A prosthetic forearm needs a removable skin over its back and little-finger side. Clinics take it off to change the battery. 100 a year.

Places count from the wrist's centre; angles run round the forearm's axis, from the back toward the little finger. From 34 mm behind the wrist this axis leans 8° toward the little finger and 6° toward the palm.
- It spans from the collar, 27.7 mm behind the wrist, to the elbow cuff, whose edge slants from 161 mm at the back to 140 mm at the palm-side seam. The next cover's seams run from −72° at the wrist to 3° at the elbow, and along 140°.
- The frame below has M2 inserts about 40 and 122 mm behind the wrist, both at 95°. Their screws' heads are set out square from the forearm's axis, from its points at 43.5 and 126.5 mm.
- The frame's battery hatch is 70.7 × 20.2 mm. Its centre lies 82 mm behind the wrist, 29 toward the little finger and 5 toward the palm; it faces the little-finger side and leans 16° toward the hand. The foam gasket round it is 2.5 mm wide and 2 mm thick, and seals at 1.4 mm.
- A foam pad, 16 × 10 × 3 mm, must press on the pack's side at 2 mm thickness. The pack is 37.4 mm wide and centred on the forearm's axis.
- It carries a push switch with an 11 mm body, on the back, 42 mm behind the wrist and 5 toward the little finger, under a 24 mm button with 1 mm of travel. The frame has a window of 13.5 × 16 mm for it.
- Sweat, rain and knocks.

The cover is a curved shell that also has to close the hatch, hold the pack and carry the switch. Printing it in PA12 puts all of this in one piece without a tool, which suits 100 a year.

The wall is 1.8 mm and stands back 0.3 mm at each long seam. Inside, a rim 2.5 mm wide follows the hatch and stops 1.4 mm above its sill, so the two screws that hold the cover also squeeze the gasket. A 16 × 10 mm seat beside it presses the foam on the pack.

The button sinks into a pocket of 24.8 mm, 0.4 mm clear all round, and the switch's body passes an 11.2 mm hole in the pocket's floor. Pads 7 mm across back the two countersunk screws, whose heads lie just under the skin. A small notch at the collar lets a tool lift the cover. It is printed standing, then smoothed and painted.

The part in CadQuery (millimetres):

```python
"""Back cover."""

import math
import cadquery as cq

PLAY = 0.3  # between printed faces that move
FAR = 60  # reach of cutting bodies
SUNK_HEAD = {2: (4.5, 1.25, 1.3), 3: (6.7, 1.85, 2)}
CLEAR = {1.6: 1.8, 2: 2.4, 3: 3.4}
INSERT_LENGTH = {2: 3, 3: 4}
COLLAR_RIBS = [(-27.5, 26.4, 28.3), (-23.5, 26.6, 27.3), (-20, 25.8, 26.7), (-15, 25.6, 26.6), (-10, 25.6, 26.7), (-5.5, 25.8, 28.2), (-0.7, 26.4, 0)]
SOCKET_START, SOCKET_YAW, SOCKET_PITCH = -34, 8, 6
SOCKET = cq.Location((SOCKET_START, 0, 0), (0, 0, 1), -SOCKET_YAW) * cq.Location((0, 0, 0), (0, 1, 0), -SOCKET_PITCH)
COVER_WALL, COVER_SPLIT, COVER_LEAN = 1.8, 140, 0.28  # angles round the forearm count from its back toward the little finger
LOBE_STATIONS = ((0, 0.08, 0.2, 0.45, 0.72), (0, 0.25, 0.5, 0.74, 0.9), (0, 0.2, 0.5, 0.8))
FOREARM_ROWS = [
    (-27.7, -72, -152, 25, 25.8, 25.8, 25.4, 26, 26, 26, 26, 26, 26, 25.6, 26, 26, 25.8),
    (-36, -69, -138, 24.8, 26, 26, 25, 26, 26, 26.5, 26.5, 26.5, 26.5, 25.5, 26.2, 26.5, 26),
    (-47, -62, -113, 25.5, 27.5, 28, 25.5, 26, 26, 26.5, 27, 27.5, 27.5, 26.3, 27.5, 28, 27),
    (-60, -48, -89, 27.3, 30, 30.5, 28, 27, 27, 27, 27.5, 29.5, 29.7, 28, 29.5, 30, 29),
    (-76, -28, -71, 30, 33, 33.3, 31, 29.5, 28.5, 28.5, 30, 32.5, 32.7, 30.3, 32, 32.5, 31.8),
    (-92, -11, -56, 33.3, 36, 36.3, 34, 32.5, 31.5, 31.5, 34, 36, 35.5, 33.8, 34.5, 35.5, 35),
    (-107, -1, -52, 36, 38, 39, 37.5, 35.5, 34.5, 35, 37.5, 38, 37.7, 37.3, 39, 41, 39.5),
    (-119, 4, -47, 39, 38.5, 39.5, 39.5, 38, 37, 37.5, 40, 39.5, 39.3, 38.5, 42, 44, 42.5),
    (-132, 5, -35, 42, 38.5, 39, 40.5, 39.5, 39, 39.5, 41.5, 40.5, 40.5, 40, 43, 45, 44.3),
    (-142, 4, -22, 43, 39.5, 39.5, 41, 40.5, 40, 41, 42, 41, 42, 41.5, 43, 44, 44),
    (-149, 3, -14, 41.5, 39.5, 39.5, 40.5, 40.3, 40, 40.5, 41, 40, 40.3, 41, 41.3, 41.5, 41.6),
]
PRY_NOTCH = (-41, -69, 2.4)  # where the seam meets the collar: end, angle, width
WRINKLE = ((-32, -36, 26.1), (-50, -35, 28.6), 1.3)  # a shallow furrow beside the button: x, angle and radius of its ends, and its half width
BOSS_D = {"dial": 21, "button": 24, "port": 19}
BUTTON = cq.Location((-42, 2, -1), (1, 0, 0), -6) * cq.Location((0, 0, 24.2))
NECK_R = 21.6
BATTERY_X = (-87, -19)
BATTERY_SECTION = (37.4, 19)
BATTERY_PLAY = 0.6
BATTERY_FOAM = (16, 10)
SIDE_FOAM_X = -34
FOAM_FITTED = 2
BAY_X = (BATTERY_X[0], BATTERY_X[1] + FOAM_FITTED)
BAY_HALF = BATTERY_SECTION[1] / 2 + BATTERY_PLAY
HATCH_LEAN = 8
HATCH_RIM = 2.5
HATCH_GAP = 1.4
HATCH = cq.Location((sum(BAY_X) / 2, 22, 0), (0, 0, 1), -HATCH_LEAN) * cq.Location((0, 0, 0), (1, 0, 0), -90)
HATCH_SIZE = ((BAY_X[1] - BAY_X[0]) / math.cos(math.radians(HATCH_LEAN)), 2 * BAY_HALF)
SIDE_FOAM = cq.Location((SIDE_FOAM_X, BATTERY_SECTION[0] / 2 + FOAM_FITTED, 0), (1, 0, 0), 90)
SWITCH_BODY = (11, 8)
COVER_SCREWS = [(-43.5, 95, 6), (-126.5, 95, 6)]  # x, angle, length


def tan(degrees):
    return math.tan(math.radians(degrees))


def polar(radius, degrees):
    return radius * math.cos(math.radians(degrees)), radius * math.sin(math.radians(degrees))


def rod(frame, a, b, d):
    """A cylinder along the Z of a frame, from a to b."""
    return cq.Workplane(cq.Plane(frame)).workplane(offset=a).circle(d / 2).extrude(b - a)


def countersink(size, depth):
    """The hole for a countersunk screw whose head lies flush at z = 0."""
    head = SUNK_HEAD[size][0]
    bore = CLEAR[size] / 2
    return (
        cq.Workplane("XZ")
        .polyline([(0, 3), (head / 2 + 0.1, 3), (head / 2 + 0.1, 0.1), (bore, bore - head / 2), (bore, -depth), (0, -depth)])
        .close()
        .revolve(360, (0, 0), (0, 1))
    )


def socket_centre(x):
    run = max(SOCKET_START - x, 0)
    return cq.Vector(x, run * tan(SOCKET_YAW), -run * tan(SOCKET_PITCH))


def round_arm(x, angle, radius, lean=0.0):
    z, y = polar(radius, angle)
    return socket_centre(x - lean * z) + cq.Vector(0, y, z)


def lobes(row, grow=0.0):
    """The points of the back, palm-side and thumb-side lobes in one row."""
    x, seam, crease, *radii = row
    lean = COVER_LEAN * (x - FOREARM_ROWS[0][0]) / (FOREARM_ROWS[-1][0] - FOREARM_ROWS[0][0])
    bounds = seam, COVER_SPLIT, crease + 360, seam + 360
    angles = [a + share * (b - a) for a, b, shares in zip(bounds, bounds[1:], LOBE_STATIONS) for share in shares]
    points = [round_arm(x, angle, radius + grow, lean) for angle, radius in zip([*angles, seam], [*radii, radii[0]])]
    starts = [sum(map(len, LOBE_STATIONS[:k])) for k in range(len(LOBE_STATIONS) + 1)]
    return [points[a:b + 1] for a, b in zip(starts, starts[1:])]


def lobe_edge(points, k):
    return cq.Edge.makeSpline(points, parameters=[*LOBE_STATIONS[k], 1])


def forearm_skin(grow=0.0):
    return cq.Solid.makeLoft([
        cq.Wire.assembleEdges([lobe_edge(points, k) for k, points in enumerate(lobes(row, grow))])
        for row in FOREARM_ROWS
    ])


def cover_wall():
    """A cover over the back lobe, drawn back from its two seams."""
    wires = []
    for row in FOREARM_ROWS:
        outer, inner = sides = [lobes(row, grow)[0] for grow in (0, -COVER_WALL)]
        for points in sides:
            for end, beside in ((0, 1), (-1, -2)):
                points[end] += (points[beside] - points[end]).normalized() * PLAY
        wires.append(cq.Wire.assembleEdges([
            lobe_edge(outer, 0),
            cq.Edge.makeLine(outer[-1], inner[-1]),
            lobe_edge(inner, 0),
            cq.Edge.makeLine(inner[0], outer[0]),
        ]))
    return cq.Solid.makeLoft(wires)


def facing(at, direction):
    """A place whose Z points that way."""
    return cq.Location(cq.Plane(at, None, direction))


def cover_screws():
    """Head place and length of the cover's screws; each lies just under the skin."""
    skin = forearm_skin()
    places = []
    for x, angle, length in COVER_SCREWS:
        out = cq.Plane(SOCKET * cq.Location((0, 0, 0), (1, 0, 0), -angle)).zDir
        centre = socket_centre(x)
        ray = cq.Edge.makeLine(centre, centre + out * FAR).intersect(skin)
        at = max((v.Center() for v in ray.Vertices()), key=lambda p: p.dot(out))
        spot = cq.Vertex.makeVertex(*at.toTuple())
        normal = min(skin.Faces(), key=lambda f: f.distance(spot)).normalAt(at)
        places.append((facing(at - normal * 0.2, normal), length))
    return places


def pry_notch():
    end, angle, width = PRY_NOTCH
    start = COLLAR_RIBS[0][0] + width
    return (
        cq.Workplane("XY", origin=(0, 0, NECK_R))
        .moveTo((end + start) / 2, 0)
        .rect(start - end, width)
        .extrude(FAR - NECK_R)
        .edges("|Z")
        .fillet(0.8)
        .rotate((0, 0, 0), (1, 0, 0), -angle)
    )


def wrinkle():
    start, end = (round_arm(*spot) for spot in WRINKLE[:2])
    length = (end - start).Length
    lens = (
        cq.Workplane("XZ")
        .threePointArc((WRINKLE[2], length / 2), (0, length))
        .close()
        .revolve(360, (0, 0), (0, 1))
    )
    return cq.Workplane(obj=lens.val().moved(facing(start, end - start)))


mid_wall = forearm_skin(-COVER_WALL / 2)
screws = cover_screws()

boss = cq.Solid.makeCone(BOSS_D["button"] / 2 + 1, BOSS_D["button"] / 2 - 0.25, 7, cq.Vector(0, 0, -7))
piece = (
    cq.Workplane(obj=cover_wall())
    .union(cq.Workplane(obj=boss.moved(BUTTON)).cut(mid_wall))
    .union(rod(BUTTON, -1.6, 5, BOSS_D["button"] + 3.4).intersect(forearm_skin(-COVER_WALL / 4)))
    .cut(rod(BUTTON, 0, 8, BOSS_D["button"] + 0.8))
    .cut(rod(BUTTON, 0, -8, SWITCH_BODY[0] + 0.2))
)
for place, length in screws:
    piece = piece.union(rod(place, -0.9, INSERT_LENGTH[2] - length, 7))

# the rim that shuts the battery's hatch, and the seat of the foam that holds the pack in
hatch_rim_outline = (
    cq.Sketch()
    .rect(HATCH_SIZE[0] + 2 * HATCH_RIM, HATCH_SIZE[1] + 2 * HATCH_RIM)
    .vertices()
    .fillet(HATCH_RIM)
    .reset()
    .rect(*HATCH_SIZE, mode="s")
)
battery_foam_outline = cq.Sketch().rect(*BATTERY_FOAM).vertices().fillet(2)
hatch_rim = (
    cq.Workplane(cq.Plane(SOCKET * HATCH * cq.Location((0, 0, HATCH_GAP))))
    .placeSketch(hatch_rim_outline)
    .extrude(15)
)
foam_seat = cq.Workplane(cq.Plane(SOCKET * SIDE_FOAM)).placeSketch(battery_foam_outline).extrude(-15)
piece = piece.union(hatch_rim.intersect(mid_wall)).union(foam_seat.intersect(mid_wall))

for place, length in screws:
    piece = piece.cut(cq.Workplane(obj=countersink(2, length).val().moved(place)))
piece = piece.cut(pry_notch()).cut(wrinkle())

result = piece
```
